Please design the rail that guides a drone's slide-in battery, one on each side. Zero is the deck's top, the drone's centreline and the rail's mid-length.

The battery weighs 4.7 kg and sees 3 g on landing, so about 70 N a side. Its flanks are 54 mm from the centreline. Along each runs a rib that reaches out to 56 mm, from 3 to 7 mm above the deck. It slides in by hand from the rear, often without a clear view. Outside, the body shell's inner face stands at 64 mm.

The deck has points for 2.9 mm screws, which come from above through the rail, 59.5 mm out, at -82, 0 and 82 along. Shell screws, 2.9 mm thread-forming, come in from the side 11 mm up, at ±30 and ±70, and need something to bite. It gets wet and gritty. Yearly need: 100, left and right together.

A slot has to carry the battery's rib, and the same block can take the shell's screws. Printed PA12 slides well enough dry and holds thread-forming screws.

The slot is 4.4 mm high for a 4 mm rib and ends 56.5 mm out, so fine grit doesn't jam it. A grain over 0.4 mm still can, so wipe slot and rib before loading. Below it a ledge 3 mm thick carries the weight over 172 mm of the rail's 180. The block rises to 15 mm and reaches 63.9 mm, 0.1 short of the shell, which therefore doesn't bend when its screws are tightened.

For blind loading the slot's roof lifts by 3 mm over the last 14, the ledge drops by 0.8, and the flank opens by 1.4. I flare both ends. All holes are symmetrical too, so one piece turned round serves left and right. The three deck holes are 3.4 mm and the four side pilots 2.3 mm.

CAD program (CadQuery, mm):

```python
"""Battery rail. x = 0 is the line of the deck's screws, 59.5 from the drone's centreline, and x points outward; z = 0 is the deck's top.
DECK, PACK_Z and RAIL_SCREW_Z are heights above the ground."""

import cadquery as cq

SIDES = (-1, 1)
CLEAR = {2: 2.2, 2.2: 2.6, 2.9: 3.4, 3: 3.4, 4: 4.5, 5: 5.5, 6: 6.6}
PILOT = {2.2: 1.8, 2.9: 2.3}  # for thread-forming screws
DECK = 327
SKIN = 2
HALF_W = 66
RAIL_L = 180
RAIL_X = 59.5
RAIL_H = 15
RAIL_BOLTS = (-82, 0, 82)
RAIL_SIDE_SCREWS = (-70, -30, 30, 70)
RAIL_SCREW_Z = 338
RAIL_FLARE = (14, 3)
PACK_W = 108
PACK_Z = (330, 414)

inner, outer = PACK_W / 2 + 0.3 - RAIL_X, HALF_W - SKIN - 0.1 - RAIL_X
ledge, end, (run, rise) = PACK_Z[0] - DECK, RAIL_L / 2, RAIL_FLARE
rail = (
    cq.Workplane("XZ")
    .polyline([(inner - 7, 0), (outer, 0), (outer, RAIL_H), (inner, RAIL_H), (inner, ledge + 4.4), (inner + 2.2, ledge + 4.4), (inner + 2.2, ledge), (inner - 7, ledge)])
    .close()
    .extrude(end, both=True)
)
# Both ends are flared, as the one piece serves left and right
for s in SIDES:
    flare = (
        cq.Workplane("YZ", origin=(inner + 2.2, 0, 0))
        .polyline([(s * (end - run), ledge), (s * (end - 4), ledge), (s * end, ledge - 0.8), (s * end, ledge + 4.4 + rise), (s * (end - run), ledge + 4.4)])
        .close()
        .extrude(-10)
    )
    lead_in = (
        cq.Workplane("XY", origin=(0, 0, ledge + 1))
        .polyline([(inner, s * (end - 8)), (inner + 1.4, s * end), (inner, s * end)])
        .close()
        .extrude(RAIL_H)
    )
    rail = rail.cut(flare).cut(lead_in)

rail = (
    rail.faces(">Z")
    .workplane(origin=(0, 0, RAIL_H))
    .pushPoints([(0, y) for y in RAIL_BOLTS])
    .hole(CLEAR[2.9])
)
rail = (
    rail.faces(">X")
    .workplane(origin=(outer, 0, 0))
    .pushPoints([(y, RAIL_SCREW_Z - DECK) for y in RAIL_SIDE_SCREWS])
    .hole(PILOT[2.9], outer - inner)
)

result = rail
```
